This block holds a ball screw's drive end on a steel rail, 24 x 8.5. In mm: heights from the rail's foot, depths from the drive face.

- Rail: starts at depth 5. M4 screws rise 6 above it at ±6, depths 20 and 34.
- Screw axis: height 27.1. Bearing pair 22 outside, 12 long, clamped by a flat plate with four M3 on a 20.5 square; behind it a 19 x 3 shaft seal.
- Pulley plate on the drive face: four M4, 42 x 18.
- Side covers: from depth 18; outsides ±25, heights 1.6 to 42.2; inner faces ±23, rounded 1.5 into a floor whose top is at 2.7, slot backs ±20.2 above height 28.4, lips' underside at 40. M3 at depth 25, height 19.5.
- Strip clamp: M3 at ±9.5, depth 12, height 42.2.
- Two bumpers, 8 x 13, at ±14.5, axis height, to depth 47.

Thrust 510 N either way; bumper blow about 1,500 N. Dry, indoors. 1,500 a year.

Bearing seats, threads on five sides and a groove underneath call for milling from 6061 bar, then anodising with the seats masked.

The first 18 mm is the full body, 50 wide. Behind it a narrower spigot, 21 long, fits inside the side covers: 46 wide low down, 39.2 wide above to clear their slots, with its top at height 40, where their lips rest.

The 22 mm seat is 11.4 deep, so the 12 mm pair stands 0.6 proud and the plate clamps the rings, not the block. A 19 mm bore behind it holds the seal and leaves a 1.5 mm shoulder for the bearing.

The groove is 24.05 wide, which lines the block up on the rail. A bumper blow acts 18.6 mm above the rail's top and tips the block about the rail's end. The two screws 29 mm away then carry at most 1,500 x 18.6 / 29 / 2 = 480 N each, modest for M4.

Bumper holes are 7.5 mm, a press fit for 8 mm cord.

The model, in FreeCAD:

```python
"""Bearing block."""

import FreeCAD as App
import Part
from FreeCAD import Vector

PITCH = {3: 0.5, 4: 0.7, 5: 0.8}
CORE = {3: 2.5, 4: 3.3, 5: 4.2}
TAP_SHORT, TAP_LONG, TAP_DEEP, LEAD_IN = 5.8, 7.5, 9.5, 0.4
WIDTH, BOTTOM, TOP, BOTTOM_R, TOP_R = 50, 1.6, 42.2, 3.3, 1.6
AXIS = 27.1
BLOCK_L = 18
RAIL_W = 24
RAIL_H = 8.5
RAIL_SCREW_X = 6
REAR_SCREWS_Y = (-20, -34)
SIDE_IN = 23
SIDE_SCREW_Y = 7
SIDE_SCREW_Z = 19.5
LIP_Z = 40
BODY_SECTION = [(WIDTH / 2, BOTTOM, BOTTOM_R), (WIDTH / 2, TOP, TOP_R)]
SPIGOT_SECTION = [(SIDE_IN, 4.6), (SIDE_IN, 23.5), (19.6, 27, 7), (19.6, LIP_Z)]
SPIGOT_L = 21
GROOVE_W = RAIL_W + 0.05
BUMPER_HOLE = 7.5
BUMPER_IN = 5
BUMPER_X = 14.5
FIXED = (10, 22, 6)
NIP, PASSAGE_D = 0.6, 18  # the pair stands proud of its seat, so that the retainer clamps it
SEAT_L = 2 * FIXED[2] - NIP
RETAINER_HOLES = 20.5
SEAL, SEAL_DEPTH = (13, 19, 3), SEAT_L + 4  # the seal sits behind the pair
CLAMP_SCREW_X = 9.5
REAR_CLAMP_Y = -12
PLATE_BOLTS = (42, 18)

# The way a drilled face looks; holes go in against it
REARWARD = Vector(0, 1, 0)
FORWARD = Vector(0, -1, 0)
UPWARD = Vector(0, 0, 1)
DOWNWARD = Vector(0, 0, -1)


def grid(a, b):
    return [(i * a / 2, j * b / 2) for i, j in ((1, 1), (-1, 1), (-1, -1), (1, -1))]


def both_sides(half):
    return half + [(-x, *rest) for x, *rest in reversed(half)]


def prism(corners, y, length):
    """A polygon through (x, z) or (x, z, radius), extruded forward from y."""
    points = [Vector(c[0], y, c[1]) for c in corners]
    solid = Part.Face(Part.makePolygon(points + points[:1])).extrude(FORWARD * length)
    for x, z, r in [c for c in corners if len(c) == 3]:
        middle = Vector(x, y - length / 2, z)
        edges = [e for e in solid.Edges if e.CenterOfMass.distanceToPoint(middle) < 0.001]
        solid = solid.makeFillet(r, edges)
    return solid


def tapped(size, depth, place, facing):
    """A blind thread; its core hole goes two pitches deeper."""
    return [
        Part.makeCylinder(size / 2, depth, place, facing * -1),
        Part.makeCylinder(CORE[size] / 2, depth + 2 * PITCH[size], place, facing * -1),
    ]


def seat(d, depth, place, facing):
    """A bore with a lead-in."""
    return [
        Part.makeCylinder(d / 2, depth, place, facing * -1),
        Part.makeCone(d / 2 + LEAD_IN, d / 2, LEAD_IN, place, facing * -1),
    ]


def block_features(rail_screws_y, side_y, clamp_y, bumper_place, bumper_facing):
    """The rail's groove, and holes for rail, side covers, strip and bumpers."""
    tools = [Part.makeBox(GROOVE_W, 100, RAIL_H, Vector(-GROOVE_W / 2, -50, 0))]
    for side in (1, -1):
        for y in rail_screws_y:
            tools += tapped(4, TAP_LONG, Vector(side * RAIL_SCREW_X, y, RAIL_H), DOWNWARD)
        tools += tapped(3, TAP_SHORT, Vector(side * SIDE_IN, side_y, SIDE_SCREW_Z), Vector(side, 0, 0))
        tools += tapped(3, TAP_SHORT, Vector(side * CLAMP_SCREW_X, clamp_y, TOP), UPWARD)
        tools += seat(BUMPER_HOLE, BUMPER_IN, bumper_place + Vector(side * BUMPER_X, 0, 0), bumper_facing)
    return tools


body = prism(both_sides(BODY_SECTION), 0, BLOCK_L)
spigot = prism(both_sides(SPIGOT_SECTION), -BLOCK_L, SPIGOT_L)
part = body.fuse(spigot).removeSplitter()

centre = Vector(0, 0, AXIS)
tools = [
    Part.makeCylinder(PASSAGE_D / 2, BLOCK_L + SPIGOT_L, centre, FORWARD),
    Part.makeCylinder(SEAL[1] / 2, SEAL_DEPTH, centre, FORWARD),
]
tools += seat(FIXED[1], SEAT_L, centre, REARWARD)
for x, z in grid(RETAINER_HOLES, RETAINER_HOLES):
    tools += tapped(3, TAP_LONG, centre + Vector(x, 0, z), REARWARD)
for x, z in grid(*PLATE_BOLTS):
    tools += tapped(4, TAP_DEEP, centre + Vector(x, 0, z), REARWARD)
tools += block_features(
    REAR_SCREWS_Y, -BLOCK_L - SIDE_SCREW_Y, REAR_CLAMP_Y, Vector(0, -BLOCK_L - SPIGOT_L, AXIS), FORWARD
)
for tool in tools:
    part = part.cut(tool)

result = part.removeSplitter()
Part.show(result)
```
